Two uprights join each robot's lifting carriage to its rails, one upright per rail. With two robots in a machine and 20 machines a year, we need 80.

Measure from the middle of the upright's top end, with y toward the rail and z up.

- Carriage plate, 15 mm thick, lies on the top end. It has 6.6 mm holes at (0, ±7.5).
- Two guide blocks stand with their faces at y 15. Each is 34 mm wide and 61 long, with four M4 threads, 6 deep, on a 26 mm square. Their middles are at z -33 and -103.
- A rubber bumper, 16 mm across, stands on the upright's axis. It must be met at z -137 when the lift is right down.

The column, at y -79, weighs at most 294 N with its arm and is lifted by a screw at y 24. A hard stop on the bumpers brings 1,374 N, shared by both uprights. The wafer hand reaches 629 mm from the column, so squareness counts.

This block sets how square the column stands to its rails. I mill it from 6061 and cut the guide face and the top end in one set-up. An error of 0.01 mm across the 30 mm deep top would move the hand by 0.01 x 629 / 30 = 0.2 mm.

It is 34 mm wide, like the guide blocks, and 137 mm long, so it backs both of them and its lower end is itself the stop on the bumper.

With the arm drawn in, the weight and the lifting screw tip the carriage forward with 294 N x 103 mm = 30 N m. Blocks 70 mm apart turn that into about 220 N on each of the four. The depth of 30 mm gives room for two M6 threads one behind the other, in the direction of tipping.

Eight 4.5 mm holes pass right through, so the block screws go in from the front. Beside them 25 x 30 mm is left: 687 N on a hard stop gives 0.9 MPa.

The part in FreeCAD (millimetres):

```python
"""Carriage cheek."""

import FreeCAD as App
import Part
from FreeCAD import Vector


def grid(xs, ys):
    return [(x, y) for x in xs for y in ys]


def corners(x, y):
    return grid((-x, x), (-y, y))


def about(centres, points):
    return [(cx + x, cy + y) for cx, cy in centres for x, y in points]


CLEAR = {3: 3.4, 4: 4.5, 5: 5.5, 6: 6.6}
BODY_FLOOR = -500
BLOCK_Z = (-33, -103)
BLOCK_SCREWS = corners(13, 13)
CARRIAGE_Z = -355
CHEEK_T = 30
BUMPER_H = 8
CHEEK_SCREWS = grid((0,), (-7.5, 7.5))

bottom = BODY_FLOOR + BUMPER_H - CARRIAGE_Z
cheek = Part.makeBox(34, CHEEK_T, -bottom, Vector(-17, -CHEEK_T / 2, bottom))

holes = [Part.makeCylinder(6 / 2, 14.5, Vector(x, y, -14.5)) for x, y in CHEEK_SCREWS]
holes += [
    Part.makeCylinder(CLEAR[4] / 2, CHEEK_T, Vector(x, -CHEEK_T / 2, z), Vector(0, 1, 0))
    for x, z in about(grid((0,), BLOCK_Z), BLOCK_SCREWS)
]

result = cheek.cut(holes)
Part.show(result)
```
